The back-gauge motor of a press brake, 10 kg and 3.6 N m, needs a carrier that also holds a belt idler. With x inboard and y up from the motor's axis, the frame offers a side plate at x = -255 and a cross tube's top at y = -160; the motor has an 80 mm spigot and four M6 threads on a 100 mm circle and must shift 3 mm up and down to tension its belt, the idler's M10 stud stands at (-80, 186) and must shift 20 mm each way, and a shaft nut sweeps a 38.3 mm circle round (-186, 210) in the carrier's plane. Sheet guards against dust and fingers take M6 screws at (100, 148), (86, 90), (86, -30), (20, -81) and (-190, -81), and we build 200 a year.

A flat plate welded along two edges, to the side plate and to the cross tube, is stiff enough for a 10 kg motor and needs no bracket. I laser cut it from 10 mm S235, which also gives the guards' five M6 screws 10 mm of thread. The narrow slots and the threads are cut on the welded frame.

The motor's spigot sits in an opening 80.5 mm wide and 86.5 mm high, and its screws in four slots of 6.6 x 12.6 mm. So it slides 3 mm up or down but can't move sideways.

The upper edge lies at y = 187, nearly 4 mm below the sweep of the shaft nut. The idler needs more height than that, so a 50 mm wide ear rises to y = 232 round its slot, which is 11 mm wide and 51 mm long. The lower corner at the side plate is cut off by 20 mm.

The model, in CadQuery:

```python
"""Motor plate. Takes an IEC 80 B14 motor and the idler in slots, which tension the belts. Origin on the motor's axis; +x points inboard, +y up."""

import cadquery as cq

GAUGE_TRAVEL = 600
SIDE_X, SIDE_T = 1025, 20
SIDE_IN = SIDE_X - SIDE_T / 2
CROSS_Z = 180
CROSS_H = 120
B14_CIRCLE = 100
GAUGE_NEAR = 5
FINGER_REACH = 295
RAIL_Y = GAUGE_NEAR + FINGER_REACH + GAUGE_TRAVEL / 2
SCREW_HALF = 410
SCREW_JOURNAL = (20, 53)
PULLEY_Y = RAIL_Y + SCREW_HALF + SCREW_JOURNAL[1]
GAUGE_MOTOR, MOTOR_PLATE_T, MOTOR_PLATE_X, MOTOR_PLATE_TOP = (760, PULLEY_Y - 12, 400), 10, 645, 587
IDLER_X, IDLER_Z, IDLER_SLOT, IDLER_EAR = 840, 586, 20, (50, 632)  # the slot takes up 13 mm of belt; the ear's width and top
PULLEY_GUARD_SCREWS = [(660, 548), (674, 490), (674, 370), (740, 319), (950, 319)]
CLEAR = {3: 3.4, 4: 4.5, 5: 5.5, 6: 6.6, 8: 9, 10: 11, 12: 13.5, 16: 17.5, 20: 22}


def both(half):
    return (-half, half)


x0, _, z0 = GAUGE_MOTOR
wall, edge, foot, top = x0 - SIDE_IN, x0 - MOTOR_PLATE_X, CROSS_Z + CROSS_H / 2 - z0, MOTOR_PLATE_TOP - z0
(near, far), ear = [x0 - IDLER_X + u for u in both(IDLER_EAR[0] / 2)], IDLER_EAR[1] - z0

plate = (
    cq.Workplane("XY")
    .polyline([(wall, foot + 20), (wall + 20, foot), (edge, foot), (edge, top), (far, top), (far, ear), (near, ear), (near, top), (wall, top)])
    .close()
    .extrude(MOTOR_PLATE_T)
)
plate = plate.edges("|Z").edges(">Y").fillet(10)
plate = plate.edges("|Z").filter(lambda e: abs(e.Center().y - top) < 0.1 and e.Center().x > wall + 1).fillet(5)

# the motor's spigot, the idler and the motor's screws, all in upright slots
spigot = cq.Workplane("XY").slot2D(80.5 + 2 * 3, 80.5, 90).extrude(MOTOR_PLATE_T)
idler = (
    cq.Workplane("XY")
    .pushPoints([(x0 - IDLER_X, IDLER_Z - z0)])
    .slot2D(CLEAR[10] + 2 * IDLER_SLOT, CLEAR[10], 90)
    .extrude(MOTOR_PLATE_T)
)
motor_screws = (
    cq.Workplane("XY")
    .polarArray(B14_CIRCLE / 2, 45, 360, 4, rotate=False)
    .slot2D(CLEAR[6] + 2 * 3, CLEAR[6], 90)
    .extrude(MOTOR_PLATE_T)
)
guard_screws = (
    cq.Workplane("XY")
    .pushPoints([(x0 - x, z - z0) for x, z in PULLEY_GUARD_SCREWS])
    .circle(6 / 2)
    .extrude(MOTOR_PLATE_T)
)

result = plate.cut(spigot).cut(idler).cut(motor_screws).cut(guard_screws)
```
